This wheel takes 82 N at its teeth from a hardened 11-tooth pinion, module 0.3, 20 degrees, shifted outward by 0.5 modules, at 7.65 mm centres, and passes 0.49 N m to a hardened pinion on its own axis. That second pinion ends in a spigot of twelve tooth stubs, 5.03 mm across and 2 mm long, above a shoulder. From the shoulder, another gear turns 0.2 mm below and a fixed housing lies 2.2 mm above, while a 6.8 mm shaft stands 9.8 mm from the wheel's axis. It runs in grease at about 200 rpm, in 50,000 servos a year.

The 6.8 mm shaft limits the radius to 9.8 - 3.4 = 6.4 mm. The centres call for 40 teeth, and with the inward shift of 0.5 modules the tips lie at 6.15 mm. That leaves 0.25 mm.

On a face 1.9 mm wide, 82 N gives a flank pressure of about 1,900 MPa at stall, so the wheel is 16MnCr5, case-hardened. It could hardly be wider: the spigot is 2 mm long, and its end must stand proud so that the pinion, not the wheel, takes the thrust.

The blank is a plain ring, turned and drilled from bar and then hobbed. After hardening, the bore is ground to 5.0 mm, because the quench moves it and the press fit is only 0.03 mm. At that radius the torque is 490/2.5 = about 200 N, shared by the twelve stubs.

The teeth are thinned by 0.04 mm for backlash. Taking it all here keeps the small pinion's teeth at full thickness.

The model, in FreeCAD:

```python
"""Third wheel."""

import math

import FreeCAD as App
import Part
from FreeCAD import Vector


class Mesh:
    def __init__(self, module, pinion, wheel, shift, backlash):
        self.module = module
        self.pinion = pinion
        self.wheel = wheel
        self.shift = shift
        self.backlash = backlash


MESH_3 = Mesh(0.3, 11, 40, 0.5, 0.04)
PRESSURE_ANGLE = 20
GEAR_CHAMFER = 0.1
WHEEL_3_T = 1.9
LARGE_SPIGOT = 5
Z_AXIS = Vector(0, 0, 1)


def tip_d(module, teeth, shift):
    return module * (teeth + 2 + 2 * shift)


def wheel_d(mesh):
    return tip_d(mesh.module, mesh.wheel, -mesh.shift)


def thinning(mesh, teeth):
    return 0 if teeth == mesh.pinion else mesh.backlash


def tooth_gaps(mesh, teeth):
    """The gaps of a mesh's involute pinion or wheel, with a tooth on +x."""
    module, shift = mesh.module, mesh.shift if teeth == mesh.pinion else -mesh.shift
    pressure = math.radians(PRESSURE_ANGLE)
    base_r, root_r = module * teeth / 2 * math.cos(pressure), module * (teeth / 2 - 1.25 + shift)
    start_r, tip_r = max(base_r, root_r), tip_d(module, teeth, shift) / 2
    half_tooth = (math.pi / 2 + 2 * shift * math.tan(pressure) - thinning(mesh, teeth) / module) / teeth + math.tan(pressure) - pressure

    def flank(r, side):
        roll = math.acos(min(base_r / r, 1))
        turn = math.pi / teeth - half_tooth + math.tan(roll) - roll
        return Vector(r * math.cos(turn), side * r * math.sin(turn), 0)

    edges = []
    for side in (1, -1):
        half = []
        if root_r < start_r:
            half.append(Part.makeLine(flank(root_r, side), flank(start_r, side)))
        curve = Part.BSplineCurve()
        curve.interpolate([flank(start_r + (tip_r - start_r) * k * k / 16, side) for k in range(5)])
        half.append(curve.toShape())
        half.append(Part.makeLine(flank(tip_r, side), Vector(tip_r + module, 0, 0)))
        # Out along one flank and back along the other
        edges += half[::side]
    edges.append(Part.Arc(flank(root_r, -1), Vector(root_r, 0, 0), flank(root_r, 1)).toShape())
    gap = Part.Face(Part.Wire(edges))
    return Part.makeCompound([gap.rotated(Vector(), Z_AXIS, (180 + 360 * i) / teeth) for i in range(teeth)])


def turned(profile):
    """A solid of revolution about z from (radius, z) corners."""
    points = [Vector(r, 0, z) for r, z in profile]
    return Part.Face(Part.makePolygon(points + points[:1])).revolve(Vector(), Z_AXIS, 360)


def bore_profile(bore, length, lead):
    """From the top down, with a lead-in at each end."""
    return [(bore / 2 + lead, length), (bore / 2, length - lead), (bore / 2, lead), (bore / 2 + lead, 0)]


def ring_profile(outside, bore, length, c=GEAR_CHAMFER):
    return [(outside / 2 - c, 0), (outside / 2, c), (outside / 2, length - c), (outside / 2 - c, length), *bore_profile(bore, length, c)]


profile = ring_profile(wheel_d(MESH_3), LARGE_SPIGOT, WHEEL_3_T)
mesh = MESH_3
teeth = MESH_3.wheel

# The seam of the blank lies in a gap, so that no tooth is split
blank = turned(profile).rotated(Vector(), Z_AXIS, 180 / teeth)
gaps = tooth_gaps(mesh, teeth).extrude(Vector(0, 0, max(z for _, z in profile)))

result = blank.cut(gaps)
Part.show(result)
```
